Five upright burner rails stand round the front of a drum, and one of them is lit by a spark. This part carries the flame across to the others.

Datum: the drum's axis, at the height midway between two rows of burner nozzles.

- The rows lie 27 above and 27 below. Nozzle heads are Ø32.
- Nozzles stand at 0, ±16 and ±31° about the axis, with their mouths 394 to 401 from it. The drum's radius is 350.
- A mixer at 0° brings 1.8 kW of propane and air from outside. Its shoulder is 415 from the axis, and a nose of Ø10.3 reaches 3.5 further in.
- The lower row is the one to light. Flame sensors watch both ends.

Everything here glows at times. One per machine, 80 a year.

The heads leave 54 − 32 = 22 mm between the rows. A tube of 14 by 1.5 passes there with 4 mm to spare on each side. With its outer side on the mixer's shoulder, its centre line has a radius of 408. It is rolled from 304 tube to an arc of 70°.

Flame has to creep from port to port, so the ports are close: 79 holes of 1.5, every 0.85°, or 6 mm. They span 66°, which is 2° past the outermost nozzles at each end. Their area is 140 mm², so 1.8 kW makes 13 W/mm².

The ports point 45° down and inward. At the lower row's height their line is 381 from the axis, just in front of the nozzles' mouths, where fresh gas comes out.

The inlet is a 10.5 hole in the outer wall at mid-length, so both halves get the same share. The ends stay open for welded caps.

CAD program (build123d, mm):

```python
"""Carry tube."""

import math
from build123d import *

BRIDGE_D = 14
BRIDGE_WALL = 1.5
CARRY_R = 408
CARRY_ARC = 70
CARRY_INLET = 10.5
PORTS = 79
PORT_D = 1.5
PORT_STEP = 0.85
PORT_AIM = 45
X = Vector(1, 0, 0)
Z = Vector(0, 0, 1)
DOWN = (Align.CENTER, Align.CENTER, Align.MAX)


def place(origin, z=Z, x=None):
    """A place with its z, and if it matters its x, along the given ways."""
    return Plane(origin, x_dir=x, z_dir=z).location


def drill(places, d, deep):
    """Holes that go down from each place."""
    with Locations(*places):
        Cylinder(d / 2, deep, align=DOWN, mode=Mode.SUBTRACT)


def carry_ports():
    """On the carry-over tube, which lies about the drum's axis, evenly to both sides of x."""
    aim = Vector(-math.cos(math.radians(PORT_AIM)), 0, -math.sin(math.radians(PORT_AIM)))
    return [Rot(0, 0, (k - PORTS // 2) * PORT_STEP) * place(X * CARRY_R + aim * (BRIDGE_D / 2), aim) for k in range(PORTS)]


with BuildPart() as tube:
    with BuildSketch(Plane.XZ.rotated((0, 0, -CARRY_ARC / 2))):
        with Locations((CARRY_R, 0)):
            Circle(BRIDGE_D / 2)
            Circle(BRIDGE_D / 2 - BRIDGE_WALL, mode=Mode.SUBTRACT)
    revolve(axis=Axis.Z, revolution_arc=CARRY_ARC)
    drill([p * Pos(0, 0, 1) for p in carry_ports()], PORT_D, 2 * BRIDGE_WALL + 1)
    drill([place((CARRY_R + BRIDGE_D, 0, 0), X)], CARRY_INLET, BRIDGE_D)

result = tube.part
```
